Ten a year, one for each arm of a show robot; the same piece must suit left and right. It is the base of the clear fork that holds the upper arm, and visitors should see through it.

Datum: the shoulder's axis.

- Below: a shaft hub with an 11.9 mm tip, 4 high, and M4 threads on a 40 circle at 45°. A metal bracket is clamped on top by the same screws.
- The fork's two cheeks are 5 mm thick with inner faces at x = ±36. Each has a tab 30 wide and 4.8 long.
- Servo leads come up at radius 38, through a slot 12 wide: between -20° and -70° on the right arm, -110° and -160° on the left. Their plugs measure 11.8 × 10.5.
- The disc behind is 124 across.

The shoulder's motor can stall at 7 N m about the axis.

A flat, clear piece with slots suits laser-cut acrylic. At 5 mm thick it takes the cheeks' 4.8 mm tabs without their standing out below.

The tab slots are 5.4 × 30.4 mm, with room for cement. A stall of 7 N m on cheeks 77 mm apart puts 91 N on each tab's end, or under 4 MPa on 5 × 4.8 mm even without the cement.

For the leads there are two arc slots, 12 mm wide, from -45° to -70° and from -110° to -135° between end centres. Each arm uses one, so one piece serves both sides. The arcs can't run on toward the x axis, because the cheeks stand there; about 9 mm of acrylic is left between them.

The outside is 102 mm, which keeps 7 mm of rim beyond the slots. The centre hole is 12.2 mm, and four 4.5 mm holes pass the screws.

The part in CadQuery (millimetres):

```python
"""Yoke disc."""

import math
import cadquery as cq

CLEAR = {1.6: 1.8, 2: 2.4, 3: 3.4, 4: 4.5, 5: 5.5, 6: 6.6}
ACRYLIC = 5
CABLE_R, CABLE_SLOT, PLUG_ARC = 38, 12, 25  # the slots pass a JST VH housing of 11.8 x 10.5 beside five leads
HUB_PCD = 40
YOKE_D = 102
YOKE_HALF = 36
YOKE_TAB = 30


def polar(r, angle):
    return r * math.cos(math.radians(angle)), r * math.sin(math.radians(angle))


def ring_of(diameter, count, start=0):
    return [polar(diameter / 2, start + 360 * k / count) for k in range(count)]


def arc_slot(r, width, middle, half):
    a, b, c = (middle + k * half for k in (-1, 0, 1))
    ends = []
    for e, side in ((a, -90), (c, 90)):
        (x, y), (dx, dy) = polar(r, e), polar(width / 2, e + side)
        ends.append((x + dx, y + dy))
    out, inner = ([polar(r + side * width / 2, e) for e in (a, b, c)] for side in (1, -1))
    return (
        cq.Workplane("XY")
        .moveTo(*out[0])
        .threePointArc(out[1], out[2])
        .threePointArc(ends[1], inner[2])
        .threePointArc(inner[1], inner[0])
        .threePointArc(ends[0], out[0])
        .close()
    )


HUB_SCREWS = ring_of(HUB_PCD, 4, 45)


def make_yoke_disc():
    """Takes the tabs of both cheeks; the leads of either arm leave through one of its two slots."""
    disc = (
        cq.Workplane("XY")
        .circle(YOKE_D / 2)
        .extrude(ACRYLIC)
        .faces(">Z")
        .workplane(origin=(0, 0, 0))
        .pushPoints([(-YOKE_HALF - ACRYLIC / 2, 0), (YOKE_HALF + ACRYLIC / 2, 0)])
        .rect(ACRYLIC + 0.4, YOKE_TAB + 0.4)
        .cutThruAll()
    )
    for middle in (-45 - PLUG_ARC / 2, PLUG_ARC / 2 - 135):
        disc = disc.cut(arc_slot(CABLE_R, CABLE_SLOT, middle, PLUG_ARC / 2).extrude(ACRYLIC))
    for d, points in ((12.2, [(0, 0)]), (CLEAR[4], HUB_SCREWS)):
        disc = disc.faces(">Z").workplane(origin=(0, 0, 0)).pushPoints(points).hole(d)
    return disc


result = make_yoke_disc()
```
